- Holds the turning frame of a glass lifter at set angles when a latch bolt enters it.
- Datum: the spindle's axis and the plate's front face. The spindle is 40 mm in diameter and passes through.
- Behind lies a flat aluminium plate, 360 mm square, that turns with this part. Behind each stop it has an opening for the bolt's nose, 30 mm along the radius and 18.6 mm wide.
- The bolt is 15.94 mm in diameter, 107 mm from the axis. Its nose goes 6.9 mm past the front face; the last 1 mm is chamfered.
- Stops wanted at 0, 60, 90, 180, 240 and 270 degrees on the plate, counted anticlockwise from its right as seen from the front. The bolt stands straight above the axis and starts in the stop at 90 degrees, so the frame is held when turned 0, 30, 90, 180, 210 and 270 degrees anticlockwise.
- A plastic thrust ring, 176 mm outside, rubs on the front face. The latch's housing passes 3.1 mm in front, out to a radius of 131 mm.
- Torque to hold: 245 N m.
- 300 a year, for outdoor use.

At 107 mm, 245 N m puts 2.3 kN on the side of one window. A round bolt meets a flat side on a line, which would dent aluminium, so the plate is S355 steel. Even steel may bed in slightly; that is to be looked at after the proof load. Bare S355 rusts outdoors, so the plate is painted, and the window sides, where the bolt rubs the paint off, are kept greased.

It is 6 mm thick, because the bolt's full diameter reaches 5.9 mm in. The laser cuts everything in one pass. Each window is 16.6 mm wide, which leaves 0.33 mm on each side of the bolt, or 0.18 degrees. Along the radius it is 28 mm long, so only the width locates. The windows begin 93 mm out, clear of the thrust ring's 88 mm.

The plate is 264 mm square. Its four M6 screws sit in the corners, 168 mm out, where the latch housing cannot strike their heads.

The model, in FreeCAD:

```python
"""Index plate, seen from the front: X points right, Y up. Z = 0 is the back face; the front face is at Z = 6."""

from math import cos, radians, sin
import FreeCAD as App
import Part
from FreeCAD import Vector

CLEARANCE = {3: 3.4, 4: 4.5, 5: 5.5, 6: 6.6, 8: 9.0, 10: 11.0}
INDEX_HALF, INDEX_T, INDEX_SCREW = 132, 6, 119
WINDOW_R, WINDOW_L, WINDOW_W, WINDOW_ANGLES = 107, 28, 16.6, (0, 60, 90, 180, 240, 270)
SPINDLE_D = 40
OVERCUT = 1


def polar(r, angle):
    return (r * cos(radians(angle)), r * sin(radians(angle)))


INDEX_SCREWS = [(a * INDEX_SCREW, b * INDEX_SCREW) for a in (-1, 1) for b in (-1, 1)]


def rounded_box(length, width, height, r):
    box = Part.makeBox(length, width, height, Vector(-length / 2, -width / 2, 0))
    uprights = [e for e in box.Edges if abs(e.CenterOfMass.z - height / 2) < 1e-6]
    return box.makeFillet(r, uprights)


def through_hole(d, x, y):
    return Part.makeCylinder(d / 2, INDEX_T + 2 * OVERCUT, Vector(x, y, -OVERCUT))


def latch_windows(length, width, r):
    window = rounded_box(length, width, INDEX_T + 2 * OVERCUT, r)
    windows = []
    for angle in WINDOW_ANGLES:
        x, y = polar(WINDOW_R, angle)
        turned = window.rotated(Vector(0, 0, 0), Vector(0, 0, 1), angle)
        windows.append(turned.translated(Vector(x, y, -OVERCUT)))
    return windows


plate = rounded_box(2 * INDEX_HALF, 2 * INDEX_HALF, INDEX_T, 6)
cutters = [through_hole(SPINDLE_D + 0.5, 0, 0)]
cutters += latch_windows(WINDOW_L, WINDOW_W, 1.5)
cutters += [through_hole(CLEARANCE[6], x, y) for x, y in INDEX_SCREWS]

result = plate.cut(cutters)
Part.show(result)
```
